Ten of these per air-cooled laboratory chiller, 20,000 a year, carry R-134a at up to 20 bar through the condenser's fins and back, so that all brazed joints lie at the right-hand end. Each enters from the left through two rows of 9.8 mm holes, 30 mm between centres, in the fins and their two end plates, and must then grip them tightly for heat transfer and support. Measured from the left plate's outer face, the right plate's outer face is at 272.6 mm, the 9.53 mm tube ends to be torch-brazed on stop at 280.3 mm and need 8 mm of overlap, and on the left the cabinet wall is 32 mm away.

One copper tube bent into a U makes two passes and needs no joint on the left. Straight tubes would need ten more bends there, with 20 more brazed joints.

The tube is 9.53 mm with a 0.7 mm wall, bent to a 15 mm centre-line radius for the 30 mm spacing. At that size it slides through the 9.8 mm holes. An expander then widens both legs to 9.8 mm, from just outside the left plate to the right-hand ends, and fixes them in fins and plates.

The same stroke bells each end to a 9.63 mm bore, 8 mm deep. A 9.53 mm tube fits straight in with 0.05 mm all round for the braze, and no couplings are needed. The bells begin nearly 8 mm outside the right plate, which leaves room for the flame.

The bell's 0.6 mm wall is the weakest section: 2 MPa x 9.63 / (2 x 0.6) = 16 MPa, low for annealed copper.

CAD program (build123d, mm):

```python
"""Hairpin. z runs from the belled right-hand ends, at z = 0, to the left; the left plate's outer face is at z = 288.3."""

from build123d import *

TUBE_D = 9.53
TUBE_PITCH = 30
COLLAR_D, BELL_WALL = 9.8, 0.6  # the hairpins are laced loose, then expanded to the collars and belled
TUBE_WALL = 0.7
SOCKET = 8
HAIRPIN_LEG = 290
CUT = Mode.SUBTRACT


def turned(*outline, mode=Mode.ADD):
    """A solid of revolution about z; the outline is closed along the axis."""
    with BuildSketch(Plane.XZ) as half:
        Polygon((0, outline[0][1]), *outline, (0, outline[-1][1]), align=None)
    revolve(half.sketch, Axis.Z, mode=mode)


def u_tube(leg):
    with BuildPart() as tube:
        with BuildLine(Plane.XZ) as path:
            Line((0, 0), (0, leg))
            ThreePointArc((0, leg), (TUBE_PITCH / 2, leg + TUBE_PITCH / 2), (TUBE_PITCH, leg))
            Line((TUBE_PITCH, leg), (TUBE_PITCH, 0))
        with BuildSketch():
            Circle(TUBE_D / 2)
            Circle(TUBE_D / 2 - TUBE_WALL, mode=CUT)
        sweep(path=path.wire())
    return tube.part


tube, collar, bell, end = TUBE_D / 2, COLLAR_D / 2, TUBE_D / 2 + 0.05, HAIRPIN_LEG
bore = collar - TUBE_WALL * tube / collar
with BuildPart() as leg:  # as expanded and belled
    turned((bell + BELL_WALL, 0), (bell + BELL_WALL, SOCKET), (collar, SOCKET + 2), (collar, end - 1.5), (tube, end))
    turned((bell, 0), (bell, SOCKET), (bore, SOCKET + 2), (bore, end - 1.5), (tube - TUBE_WALL, end), mode=CUT)
with BuildPart() as hairpin:
    add(u_tube(end))
    split(bisect_by=Plane.XY.offset(end))
    with Locations((0, 0), (TUBE_PITCH, 0)):
        add(leg.part)

result = hairpin.part
```
